Please design the forearm of a robot arm that carries 5 kg. Its roll axis (x) and the wrist's bending axis (y) cross at the origin, where the wrist itself sits.

- Roll drive, from −x: Ø80 spigot from x = −254.5 to −240; eight radial M3 at x = −246.5, 40° apart, gap centred on +y. Hub Ø75 to x = −216; cable post to −171. A cover ring of Ø88.8 bore, clamped to the link before, reaches x = −240.3; the forearm's Ø88 collar turns inside it.
- Wrist drive, from −y: Ø70 spigot from y = 57.5 to 72; six M3 at y = 65.5, 60° apart, the first 30° from −x, heads flush at Ø80. Its Ø58 rear reaches y = 123, its ties 136.
- Spigots stop at their inner ends.
- 3 mm gauge pins on the screw lines: from −z 10° toward −y; 60° above +x.
- The wrist sweeps a radius round y of 72 mm at y = 0, falling to 59 mm at y = ±42.

Peak roll torque is 68 N m. A cable runs inside. Yearly need: 1,000.

The wrist turns on the roll axis, so the link can't run straight to it. It leaves the roll drive, swings out toward +y and comes back over the wrist drive from the side. Its inner side stays clear of the wrist's sweep: about 79 mm from the bending axis at y = 0, and 70 mm at y = 42.

The far end is closed and wider than its mouth, which rules out milling or a drawn core. I use investment casting in A356 and machine the two seats.

The narrowest section, cut square through the neck beside the wrist drive, is a flat oval of about 70 × 29 mm. With a 3.5 mm wall it encloses some 1,300 mm², so 68 N m gives 68,000/(2 × 1,300 × 3.5) = 7.5 MPa. Flat as it is, at so low a stress it needs no local thickening.

The roll drive's collar is 4 mm thick, from the Ø80 seat to Ø88, which clears the ring by 0.4 mm all round. At the wrist the skin runs to the mouth at Ø80, so the screw heads lie flush in it. Lips 2 mm high stop both spigots, and a 3 mm hole at each mouth takes the gauge.

The part in CadQuery (millimetres):

```python
"""Forearm."""

import math
import cadquery as cq

FOREARM = 426
FOREARM_ROWS = (  # x, y, x, y, half width
    (-240, -46, -240, 46, 46), (-222, -46, -224, 46, 46), (-165, -39, -180, 42, 43), (-87, -36, -137, 48, 42), (-75, 14, -100, 82, 37),
    (-66, 78, -54, 130, 34), (-48, 94, 10, 154, 38), (-40, 84, 42, 143, 40), (-40, 72, 40, 96, 40), (-40, 57.5, 40, 57.5, 40))
THIN_WALL = 3.5
FOREARM_SPLIT, WRIST_SPLIT = 168, 54
GAP, SCREW_LINE, SEAT_END = 3.5, 11.5, 18
COLLAR_WALL, LIP, LIP_LENGTH, LIP_TAPER = 4, 2, 2.5, 6
LEAD_IN = 0.5
SCREW_SINK = 0.1
INDEX_HOLE = 3
WRIST_BARREL = 80
CLEAR = {3: 3.4}
COUNTERSINK = 2.24  # ISO 10642, times the thread

COLLAR_SCREW = 3
MOUTHS = (  # place with z pointing into the link, seat, outside, angles of the screws, angle of the index hole
    (cq.Plane((FOREARM_SPLIT - FOREARM, 0, 0), (0, 1, 0), (1, 0, 0)).location, 80, 80 + 2 * COLLAR_WALL, range(40, 321, 40), 260),
    (cq.Plane((0, WRIST_SPLIT, 0), (-1, 0, 0), (0, 1, 0)).location, 70, WRIST_BARREL, range(30, 331, 60), -240))

# The rows as throat point, back point and half-width vector
SPANS = [(cq.Vector(a, b, 0), cq.Vector(c, d, 0), cq.Vector(0, 0, w)) for a, b, c, d, w in FOREARM_ROWS]


def turned(corners):
    """A solid of revolution about z, from corners (diameter, z)."""
    return cq.Workplane("XZ").polyline([(d / 2, z) for d, z in corners]).close().revolve(360, (0, 0), (0, 1)).val()


def radial(angle, radius, z):
    """A place on a cylinder, with z pointing outward."""
    return cq.Location((0, 0, 0), (0, 0, 1), angle) * cq.Location((radius, 0, z), (0, 1, 0), 90)


def sunk_hole(thread, depth):
    """A countersunk clearance hole whose head lies at z = 0, as a tool to subtract."""
    head, clear = COUNTERSINK * thread, CLEAR[thread]
    return turned([(0, 0.5), (head + 1, 0.5), (clear, (clear - head) / 2), (clear, -depth), (0, -depth)])


def oval(u):
    """The section at u, on the cubic B-spline that the rows steer."""
    last = len(SPANS) - 3
    knots, k = [0, 0, 0, *range(last + 1), last, last, last], min(max(int(u), 0), last - 1)
    near = SPANS[k:k + 4]
    for level in (1, 2, 3):
        for j in range(3, level - 1, -1):
            t = (u - knots[k + j]) / (knots[k + j + 4 - level] - knots[k + j])
            near[j] = [a * (1 - t) + b * t for a, b in zip(near[j - 1], near[j])]
    throat, back, side = near[3]
    return (throat + back) * 0.5, (throat - back) * 0.5, side


def skin_point(u, angle, depth=0):
    """A point that lies depth under the skin; angle 0 is on the throat side."""
    c, s = math.cos(math.radians(angle)), math.sin(math.radians(angle))
    (m0, a0, b0), (middle, a, b), (m1, a1, b1) = (oval(u + step) for step in (-1e-4, 0, 1e-4))
    before, here, after = m0 + a0 * c + b0 * s, middle + a * c + b * s, m1 + a1 * c + b1 * s
    hand = math.copysign(1, a.cross(b).dot(m1 - middle))
    return here + (after - before).normalized().cross(b * c - a * s).normalized() * (depth * hand)


def skin_section(u, depth, flat):
    """The outline at u in four arcs; a flat one slides along the skin into the plane of its oval."""
    middle, a, b = oval(u)
    normal = a.cross(b)

    def point(angle):
        spot = skin_point(u, angle, depth)
        if not flat:
            return spot
        way = skin_point(u + 0.01, angle) - skin_point(u - 0.01, angle)
        return spot - way * ((spot - middle).dot(normal) / way.dot(normal))

    def arc(start, count):
        step = 90 / count
        ways = [(point(end + step / 200) - point(end - step / 200)) * 100 for end in (start, start + 90)]
        return cq.Edge.makeSpline([point(start + step * i) for i in range(count + 1)], tangents=ways, parameters=list(range(count + 1)), scale=False)

    return cq.Wire.assembleEdges([arc(-45, 8), arc(45, 5), arc(135, 4), arc(225, 5)])


def body(depth=0):
    """The solid that lies depth under the link's skin, lofted through its sections."""
    last = len(SPANS) - 3
    steps = 6 * last
    return cq.Solid.makeLoft([skin_section(last * k / steps, depth, flat=k in (0, steps)) for k in range(steps + 1)])


def collar(seat):
    """The machined seat in a link's mouth, with the lip that the module stops on."""
    outer, lip = seat + 2 * COLLAR_WALL, seat - 2 * LIP
    return turned([
        (seat, GAP + LEAD_IN), (seat + 2 * LEAD_IN, GAP), (outer, GAP), (outer, SEAT_END + LIP_LENGTH + LIP_TAPER),
        (lip, SEAT_END + LIP_LENGTH), (lip, SEAT_END), (seat, SEAT_END)])


result = cq.Workplane(obj=body()).cut(cq.Workplane(obj=body(THIN_WALL)))

for mouth, seat, _, _, _ in MOUTHS:
    result = result.union(cq.Workplane(obj=collar(seat).moved(mouth)))

screw_hole = sunk_hole(COLLAR_SCREW, 8)
index = cq.Workplane("XY", origin=(0, 0, -8)).circle(INDEX_HOLE / 2).extrude(9).val()
holes = []
for mouth, _, outer, screw_angles, index_angle in MOUTHS:
    holes += [screw_hole.moved(mouth * radial(a, outer / 2 - SCREW_SINK, SCREW_LINE)) for a in screw_angles]
    holes.append(index.moved(mouth * radial(index_angle, outer / 2, SCREW_LINE)))

result = result.cut(cq.Workplane("XY").newObject(holes))
```
